Backbone of a 33 g six-legged toy that children assemble by hand. Datum: middle of the drums' axis; x across, y rearward, z up, mm.
- Two drums turn at y 0, z 0: bore 4.6, hub from x ±4.0 to ±13.8, recess 5.6 x 1.0 deep in the outer face. Rims are 33 across, beyond x ±7.3.
- At y -33, z 0, a leg and a link swing on each side, each 3.3 thick, between x ±17.95 and ±24.65. Eyes 4.6, recessed 5.6 x 1.0 in both faces.
- At y 33, z 0, one leg a side hangs on a loose 4.4 pin, which reaches in to x ±14.5 and catches at ±15.4.
- A saddle, floor 1.4 thick at z 14.2, rocks at y -17 on a 2.5 hole and may sink 0.5 at y 5. Its claws, 7.2 apart and 3 wide with 0.45 barbs, catch at z 9.9 at y -14.5, 0 and -8.3, where they pull 1.1 N.
- Peak loads: 2 N on a leg's pivot, 14 N at the front claws.
- 30,000 a year.

Six pivots and a sprung saddle meet here, so I make one ABS moulding that brings four of the pivot pins with it. Two 7.3 mm crossbars are joined by an arched spine. The spine is 7.2 mm wide at its foot to suit the claws, but draft narrows it to 6.9 mm where they catch, so their 0.45 mm barbs reach only 0.3 mm under it. It is hollowed to an I-section with a 1.4 mm web, whose lower flange gives the claws their edge; its hold at 14 N has to be tested.

The drum stubs and front pins are split 4.4 mm pins with 0.25 mm barbs, so parts push on without tools. Their slots run 6.5 mm deep or more, because short halves would yield before the barbs pass. At the rear a 4.6 mm eye opens into the bar's pocket, where the loose pin's barbs spread behind a 2.3 mm wall.

Two front rests stand at 14.2 mm beside a 2.4 mm peg, and the rear pads lie 0.5 mm lower, so the saddle can rock. The bars are cored from below to walls of about 1 mm, with a rib along the middle. Side slides form the pins' bores and the spine's hollows.

The model, in CadQuery:

```python
"""Frame."""

import math
import cadquery as cq

DRAFT = 0.8
SLOPE = math.tan(math.radians(DRAFT))
PIVOT_Y = 33
THICK, FLOAT, BAR_END = 3.3, 0.1, 17.9
LAYER = THICK + FLOAT
EYE_D = 4.6
RECESS_D = 5.6
PIN_D, PIN_BORE, PIN_SLOT, BARB, HEAD_LONG, HEAD_LAND = 4.4, 2.5, 1.2, 0.25, 0.9, 0.3
ROOT_R, SLOT_R, PIN_FLATS = 0.5, 0.45, 4.1  # the flats keep the slot's edges and their flash off the eye
BAR_D, SPINE_W, SPINE_TOP, SPINE_UNDER, FLANGE, WEB = 7.3, 7.2, 13.3, 9.9, 1.2, 1.4
ARCH_OUT = ((PIVOT_Y + 3.5, 0), (30.5, 8.9), (19, SPINE_TOP))
ARCH_IN = ((28.2, 0), (24.8, 6.3), (16, SPINE_UNDER))
ARCH_POCKET = ((33, 4.0), (29.8, 7.9), (25, 10.8), (21.5, 10.8), (25.6, 7.2), (27.8, 4.0))
BAR_WALL, BAR_RIB, BAR_RIB_END, BAR_POCKETS = 1.0, 1.0, 14.0, ((-7, 7), (9, 15.6))
BAR_POCKET_W, COLUMN_POCKET = 5.4, (0.6, 2.7, 4.4, 2.1)  # the column's: from, to, width and ceiling
COLUMN_R, COLUMN_BLEND = 3.5, 3.0  # carries the drums' stubs
DECK, PEG_D, PEG_Y, SADDLE_SINK = 14.2, 2.4, -17, 0.5  # the saddle rocks on two rests beside its peg, and may sink this far on to the rear pads
RESTS = ((PEG_Y, 2.0, DECK), (5, 4.0, DECK - SADDLE_SINK))  # place, length and height
DRUM_X = 13.8
HUB_LONG = 9.8  # reaches in to the spine, so that the overhung crank cannot cock the drum
SADDLE_WALL = 1.4


def split_pin(length, root):
    """A pin along +z from 0 with a barbed head, and a radius at its root. Each barb, sprung inward, has the eye's own radius."""
    land = (
        cq.Workplane("XY", origin=(0, 0, length - HEAD_LONG))
        .slot2D(2 * BARB + EYE_D, EYE_D)
        .extrude(HEAD_LAND)
    )
    tip = (
        cq.Workplane("XY", origin=(0, 0, length - HEAD_LONG + HEAD_LAND))
        .slot2D(2 * BARB + EYE_D, EYE_D)
        .extrude(HEAD_LONG - HEAD_LAND, taper=33)
    )
    flare = (
        cq.Workplane("XZ")
        .lineTo(PIN_D / 2 + root, 0)
        .threePointArc(
            (PIN_D / 2 + root - root * math.sqrt(0.5), root - root * math.sqrt(0.5)),
            (PIN_D / 2, root),
        )
        .lineTo(0, root)
        .close()
        .revolve(360, (0, 0, 0), (0, 1, 0))
    )
    return (
        cq.Workplane("XY")
        .circle(PIN_D / 2)
        .extrude(length - HEAD_LONG)
        .union(land)
        .union(tip)
        .intersect(cq.Workplane("XY").box(RECESS_D, PIN_FLATS, 3 * length))
        .union(flare)
    )


def pin_hollow(length, slot_deep, bore_deep):
    """The bore and the slot that let a split pin's barbs spring in."""
    bore = (
        cq.Workplane("XY", origin=(0, 0, length))
        .circle(PIN_BORE / 2)
        .extrude(-bore_deep, taper=DRAFT)
    )
    return (
        cq.Workplane("XY", origin=(0, 0, length))
        .rect(PIN_SLOT, EYE_D + 0.4)
        .extrude(-slot_deep, taper=DRAFT)
        .faces("<Z")
        .edges("|Y")
        .fillet(SLOT_R)
        .union(bore)
    )


STUB_X = DRUM_X - HUB_LONG - FLOAT


def pin_seat(x, y):
    """The root of a pin that points to the left, with its slot level and its barbs above and below."""
    return cq.Location(cq.Plane(origin=(x, y, 0), xDir=(0, 0, 1), normal=(1, 0, 0)))


FRAME_PINS = {"front pin": (pin_seat(BAR_END, -PIVOT_Y), ROOT_R, (2 * LAYER, 6.5, 7.4)), "stub": (pin_seat(STUB_X, 0), ROOT_R / 2, (HUB_LONG + FLOAT, 6.6, 9.2))}


def rear_eye():
    """A pin moulded here would be too short to spring, so the rear leg hangs on a loose pin, whose inner barbs open in the bar's pocket"""
    deep = BAR_END - BAR_POCKETS[1][1] + 0.3
    return (
        cq.Workplane("XY", origin=(BAR_END, PIVOT_Y, 0))
        .polyline([(0, 0), (0, EYE_D / 2 + 0.3), (-0.3, EYE_D / 2), (-deep, EYE_D / 2), (-deep, 0)])
        .close()
        .revolve(360, (0, 0, 0), (1, 0, 0))
    )


def rounded_pocket(x0, x1, y, z, wide, radius, high):
    """A drafted hollow with rounded corners, from z upward."""
    return (
        cq.Workplane("XY", origin=((x0 + x1) / 2, y, z))
        .placeSketch(cq.Sketch().rect(x1 - x0, wide).vertices().fillet(radius))
        .extrude(high, taper=2 * DRAFT)
    )


def bar_pockets(y):
    """The vaulted hollows under the left half of a crossbar, with a rib along their middle."""
    inner, outer = [rounded_pocket(x0, x1, y, -BAR_D / 2, BAR_POCKET_W, 0.3, BAR_D) for x0, x1 in BAR_POCKETS]
    vault = (
        cq.Workplane("YZ", origin=(0, y, 0))
        .circle(BAR_D / 2 - BAR_WALL)
        .extrude(BAR_END)
        .union(cq.Workplane("YZ", origin=(0, y, -BAR_D / 2)).rect(BAR_D, BAR_D).extrude(BAR_END))
    )
    spread = 2 * BAR_D * SLOPE
    rib = (
        cq.Workplane("XY", origin=(0, y, BAR_D / 2))
        .rect(2 * (BAR_RIB_END if y > 0 else BAR_END) + spread, BAR_RIB + spread)
        .extrude(-BAR_D, taper=DRAFT)
    )
    return inner.union(outer).intersect(vault).cut(rib)


def spine_slab():
    """The spine's width, drawn in toward the top."""
    top = SPINE_W / 2 - DECK * SLOPE
    return (
        cq.Workplane("XZ")
        .polyline([(-SPINE_W / 2, 0), (SPINE_W / 2, 0), (top, DECK), (-top, DECK)])
        .close()
        .extrude(PIVOT_Y + BAR_D, both=True)
    )


def spine_pockets():
    """The hollows that make the spine an I-beam, at the web's face."""
    under_top = (
        cq.Workplane("YZ", origin=(WEB / 2, 0, SPINE_TOP - FLANGE - 1.2 / 2))
        .rect(2 * ARCH_POCKET[3][0] - 2 * FLANGE, 1.2)
        .extrude(SPINE_W)
    )
    column = (
        cq.Workplane("YZ", origin=(WEB / 2, 0, (COLUMN_R + 0.7 + SPINE_UNDER) / 2))
        .rect(2 * (COLUMN_R - FLANGE), SPINE_UNDER - COLUMN_R - 0.7)
        .extrude(SPINE_W)
    )
    return (
        cq.Workplane("YZ", origin=(WEB / 2, 0, 0))
        .moveTo(*ARCH_POCKET[0])
        .threePointArc(ARCH_POCKET[1], ARCH_POCKET[2])
        .lineTo(*ARCH_POCKET[3])
        .threePointArc(ARCH_POCKET[4], ARCH_POCKET[5])
        .close()
        .extrude(SPINE_W)
        .mirror("XZ", union=True)
        .union(under_top)
        .union(column)
    )


# arch and column
frame = (
    cq.Workplane("YZ")
    .moveTo(*ARCH_OUT[0])
    .threePointArc(ARCH_OUT[1], ARCH_OUT[2])
    .lineTo(0, SPINE_TOP)
    .lineTo(0, 0)
    .lineTo(COLUMN_R, 0)
    .lineTo(COLUMN_R + 0.15, SPINE_UNDER)
    .lineTo(*ARCH_IN[2])
    .threePointArc(ARCH_IN[1], ARCH_IN[0])
    .close()
    .extrude(SPINE_W)
    .edges(cq.selectors.NearestToPointSelector((SPINE_W / 2, COLUMN_R + 0.15, SPINE_UNDER)))
    .fillet(COLUMN_BLEND)
    .mirror("XZ", union=True)
)
for y, long, top in RESTS:
    frame = frame.union(
        cq.Workplane("XY")
        .box(2 * FLANGE, long, top - SPINE_TOP, centered=(False, True, False))
        .translate((SPINE_W / 2 - FLANGE - 0.15, y, SPINE_TOP))
    )
frame = frame.intersect(spine_slab()).cut(spine_pockets())

# crossbars
for y in (-PIVOT_Y, PIVOT_Y):
    frame = frame.union(cq.Workplane("YZ", origin=(0, y, 0)).circle(BAR_D / 2).extrude(BAR_END))

# drum's shoulder
frame = frame.union(cq.Workplane("YZ").circle(COLUMN_R - 0.1).extrude(STUB_X))
frame = frame.faces(">X").edges().chamfer(0.25)
frame = frame.cut(bar_pockets(-PIVOT_Y)).cut(bar_pockets(PIVOT_Y)).cut(rear_eye())

# the column's foot is cored from below
x0, x1, wide, ceiling = COLUMN_POCKET
frame = frame.cut(rounded_pocket(x0, x1, 0, -COLUMN_R, wide, 0.5, COLUMN_R + ceiling))

for seat, root, hollow in FRAME_PINS.values():
    frame = frame.union(cq.Workplane(obj=split_pin(hollow[0], root).val().moved(seat)))
    frame = frame.cut(cq.Workplane(obj=pin_hollow(*hollow).val().moved(seat)))
frame = frame.mirror("YZ", union=True)

peg = cq.Solid.makeCone(
    PEG_D / 2, PEG_D / 2 - 0.03, DECK - SPINE_TOP + SADDLE_WALL, pnt=cq.Vector(0, PEG_Y, SPINE_TOP)
)
frame = frame.union(cq.Workplane(obj=peg).faces(">Z").edges().chamfer(0.3))

result = frame
```
